A roller brush needs a journal at its undriven end. Datum: the end of the brush sleeve; "out" is toward the end plate.

The core is an aluminium tube, 32 mm outside and 29 mm inside. It ends 18 mm inside the datum and has no holes. The sleeve has a 33 mm bore. An M4 screw, 6 mm inside the datum, points at the axis and reaches to a radius of 13 mm. It must hold the sleeve lengthwise, whatever angle your part takes in the tube.

The bearing has a 15 mm bore, and its ring runs from 6.5 to 24 mm out; a set screw grips the journal. The end plate is at 25 mm. The driven end places the roller, so this end must settle freely before the set screw is tightened.

Allow 100 N across the journal at 19 mm out. Constant wash water; 300 a year.

Turned from 303 bar, the stub has three steps.

- **Plug:** 48 mm long, knurled, 29.05 mm across for a press fit in the tube. A 28.5 mm pilot, 4 mm long, starts it straight. A 23 mm bore, 44 mm deep, takes out 0.15 kg and leaves a 3 mm wall.
- **Collar:** 32 mm across and 22 mm long, so the sleeve slides over it as over the tube. A groove 4.4 mm wide and 25 mm across at its floor takes the M4 screw. Being a groove and not a hole, it works at any angle.
- **Journal:** 14.98 mm across and 19 mm long. The collar stops 2.5 mm short of the bearing's ring and the end 2 mm short of the plate, so the stub can find its place.

At the collar the load bends the journal by 100 × 15 = 1.5 N m, or 4.5 MPa.

The part in FreeCAD (millimetres):

```python
"""Idle stub."""

import FreeCAD as App
import Part
from FreeCAD import Vector

END_X = 597
BRUSH_ENDS = (-572, 541)
CORE_D = 32
CORE_WALL = 1.5
STUB_PLUG = 48
STUB_COLLAR = 22
JOURNAL_D = 15
STUB_FLOAT = 2  # from the idle stub's end to the end plate
CORE_SHORT = 18  # the core stops short of each end of the brush, so that the M4 screw lies in the stub's collar
STUB_PRESS = 0.05
BRUSH_SCREW_AT = 6
UNIT_L = 18.5


def revolved(section):
    points = [Vector(r, 0, z) for r, z in section]
    face = Part.Face(Part.makePolygon(points + points[:1]))
    return face.revolve(Vector(0, 0, 0), Vector(0, 0, 1), 360)


def stepped(z, *steps, edge=0.5):
    """The (radius, z) line of a shaft from steps (diameter, length); every outer corner that stands out by more than edge has a lead-in."""
    line = []
    for k, (d, length) in enumerate(steps):
        r = d / 2
        free = [not 0 <= j < len(steps) or d - steps[j][0] > 2 * edge for j in (k - 1, k + 1)]
        line += [(r - edge, z), (r, z + edge)] if free[0] else [(r, z)]
        z += length
        line += [(r, z - edge), (r - edge, z)] if free[1] else [(r, z)]
    return line


CORE_ENDS, STUB_END = (BRUSH_ENDS[0] + CORE_SHORT, BRUSH_ENDS[1] - CORE_SHORT), -CORE_SHORT - STUB_PLUG
PLUG_D, PLUG_PILOT = CORE_D - 2 * CORE_WALL + STUB_PRESS, (28.5, 4)
STUB_SHOULDER = END_X + CORE_ENDS[0] - UNIT_L - STUB_COLLAR
STUB_GROOVE = (CORE_D / 2 - 3.5, -BRUSH_SCREW_AT - 2.2, -BRUSH_SCREW_AT + 2.2)
STUB_HOLLOW = (23, STUB_PLUG - 4)
STUB_BODY = (PLUG_PILOT, (PLUG_D, STUB_PLUG - PLUG_PILOT[1]), (CORE_D, STUB_COLLAR))
IDLE_STUB = stepped(STUB_END, *STUB_BODY, (JOURNAL_D - 0.02, STUB_SHOULDER + UNIT_L - STUB_FLOAT))


def make_idle_stub():
    body = revolved(IDLE_STUB + [(0, IDLE_STUB[-1][1]), (0, STUB_END)])

    r, z0, z1 = STUB_GROOVE
    outside = CORE_D / 2 + 1
    groove = revolved([(outside, z0), (outside, z1), (r, z1), (r, z0)])

    # a blind hole ends in the drill's point
    d, depth = STUB_HOLLOW
    r, top = d / 2, STUB_END + depth
    hollow = revolved([(0, STUB_END), (r, STUB_END), (r, top), (0, top + 0.6 * r)])

    return body.cut(groove).cut(hollow)


result = make_idle_stub()
Part.show(result)
```
